We need 40,000 bevel pinions a year, two per radio-controlled truck. Each drives an axle's differential from the centre shaft, at up to 7,100 rpm and 0.33 N m, inside a closed box.

Measure along the pinion's axis from where it crosses the wheel's axis at 90°. The wheel has 34 straight teeth, module 1, 25° pressure angle, profile shift −0.3, and turns 3.4 times slower. Its teeth reach from about 12.3 to 17.2 mm. A ball bearing, 8 x 12 x 3.5 mm, takes 19.8 to 23.3 mm and is pressed on from the shaft's side. The 5 mm shaft has two flats 3.5 mm apart, ends at 19 mm and may creep 1.5 mm either way.

On one axle only, a spur gear of 7.95 mm bore sits at 26 to 30.5 mm, with a 2 mm cross pin at 28 mm through gear, pinion and shaft. There the shaft cannot creep. The maker cannot cut gears.

Ten teeth give the 3.4 ratio, with a +0.3 shift to match the wheel. At mid-face the pitch radius is 4.35 mm, so a tooth carries 0.33 N m / 4.35 mm = 76 N, or 6 × 76 × 1.75 / (5.2 × 1.6²) = 60 MPa at its root. Damp nylon yields near 45 MPa. Die-cast zinc yields near 200 MPa and comes out of the mould with its teeth.

The shaft drives through flats in a blind socket, cast in the same shot. Its floor is at 17.5 mm, just behind the teeth, and leaves the shaft its 1.5 mm of creep. A bore right through would leave less than 0.5 mm under the roots at the small end.

Casting isn't accurate enough for the bearing, so its seat is turned to 8.004 mm against a 9.2 mm shoulder. The hub beyond is 7.9 mm, so the bearing passes over it and the spur gear fits on it. Every pinion gets the 2.05 mm cross hole, so one part serves both axles.

The model, in CadQuery:

```python
"""Bevel pinion."""

from math import acos, atan2, cos, hypot, pi, radians, sin, tan
import cadquery as cq

WHEELBASE = 221
PIN_D = 2
BEVEL_MODULE, PINION_TEETH, CROWN_TEETH = 1, 10, 34
SPUR_PIN_X = -82.5
PINION_SPAN, PINION_HUB, PINION_END, PINION_FLOOR = (12.3, 17.3, 19.8), 7.9, 30.5, 17.5  # toe, heel and shoulder, from the differential's axis
SHAFT_D = 5
SHAFT_FLAT = 1.75
DIFF_BEARING = (8, 12, 3.5)


def turned(*profile):
    """A profile of (radius, z) revolved about z."""
    return cq.Workplane("XZ").polyline(profile).close().revolve(360, (0, 0, 0), (0, 1, 0))


def flank(module, pitch_r, root_r, tip_r, angle, thickness):
    """Root, start, middle and tip of an involute flank as (radius, half angle of the tooth)."""
    base = pitch_r * cos(radians(angle))
    involute = lambda r: tan(acos(base / r)) - acos(base / r)
    half = lambda r: thickness / 2 / pitch_r + involute(pitch_r) - involute(r)
    start = max(root_r, base + 0.05 * module)
    return [(root_r, half(start) * start / root_r), *[(r, half(r)) for r in (start, (start + tip_r) / 2, tip_r)]]


def bevel_teeth(module, teeth, mate, blank, shift=0.0, depth=0.9, backlash=0.12):
    """Straight bevel teeth of 25 degrees within a blank; the cones meet at the origin and the gear lies toward +z."""
    cone, reach = atan2(teeth, mate), module * hypot(teeth, mate) / 2
    r = reach * tan(cone)
    root, start, middle, tip = flank(module, r, r - (depth + 0.45 - shift) * module, r + (depth + shift) * module, 25, module * (pi / 2 + 2 * shift * tan(radians(25))) - backlash)

    toe, heel = 0.35, 1.5  # the teeth run past the blank at both ends

    def section(size):
        back = cq.Plane(
            origin=(size * reach * sin(cone), 0, size * reach * cos(cone)),
            xDir=(cos(cone), 0, -sin(cone)),
            normal=(sin(cone), 0, cos(cone)),
        )
        at = lambda p, s: (size * (p[0] * cos(p[1]) - r), size * s * p[0] * sin(p[1]))
        return (
            cq.Workplane(back)
            .moveTo(*at(root, -1))
            .lineTo(*at(start, -1))
            .threePointArc(at(middle, -1), at(tip, -1))
            .lineTo(*at(tip, 1))
            .threePointArc(at(middle, 1), at(start, 1))
            .lineTo(*at(root, 1))
            .close()
            .val()
        )

    tooth = cq.Solid.makeLoft([section(toe), section(heel)], True)
    ring = [tooth.rotate(cq.Vector(0, 0, 0), cq.Vector(0, 0, 1), 360 * k / teeth) for k in range(teeth)]
    root_angle = cone - atan2((depth + 0.25 - shift) * module, reach)
    core = turned((0, 0), (2 * reach * sin(root_angle), 2 * reach * cos(root_angle)), (0, 2 * reach))
    return core.union(cq.Workplane("XY").newObject(ring)).intersect(blank)


CROWN_SEAT = DIFF_BEARING[0] + 0.004  # the pinion's bearing seat, k5; the crown wheel's is the same


def keyed_hole(d, flat, start, end):
    """A hole with two flats across x, which widens from start."""
    spread = (end - start) * tan(radians(0.5))
    flats = (
        cq.Workplane("XZ")
        .polyline([(-flat, start), (flat, start), (flat + spread, end), (-flat - spread, end)])
        .close()
        .extrude(d, both=True)
    )
    return turned((0, start), (d / 2, start), (d / 2 + spread, end), (0, end)).intersect(flats)


PINION_SEAT_END = PINION_SPAN[2] + DIFF_BEARING[2]
PINION_PROFILE = [(PINION_HUB / 2 - 0.3, PINION_END), (PINION_HUB / 2, PINION_END - 0.3), (PINION_HUB / 2, PINION_SEAT_END + 0.6), (CROWN_SEAT / 2, PINION_SEAT_END), (CROWN_SEAT / 2, PINION_SPAN[2]), (4.6, PINION_SPAN[2])]
PINION_PIN_Z = WHEELBASE / 2 + SPUR_PIN_X


def bevel_pinion_blank():
    """One piece with its journal; the centre shaft's flats drive it in a blind socket."""
    toe, heel, _ = PINION_SPAN
    blank = turned((0, toe), (6.1, toe), (6.2, heel), (0, heel))
    journal = turned((0, PINION_END), *PINION_PROFILE, (4.7, heel), (0, heel))
    return (
        bevel_teeth(BEVEL_MODULE, PINION_TEETH, CROWN_TEETH, blank, shift=0.3)
        .union(journal)
        .cut(keyed_hole(SHAFT_D + 0.03, SHAFT_FLAT + 0.02, PINION_FLOOR, PINION_END))
    )


pin = cq.Workplane("YZ", origin=(0, 0, PINION_PIN_Z)).circle((PIN_D + 0.05) / 2).extrude(5, both=True)

result = bevel_pinion_blank().cut(pin)
```
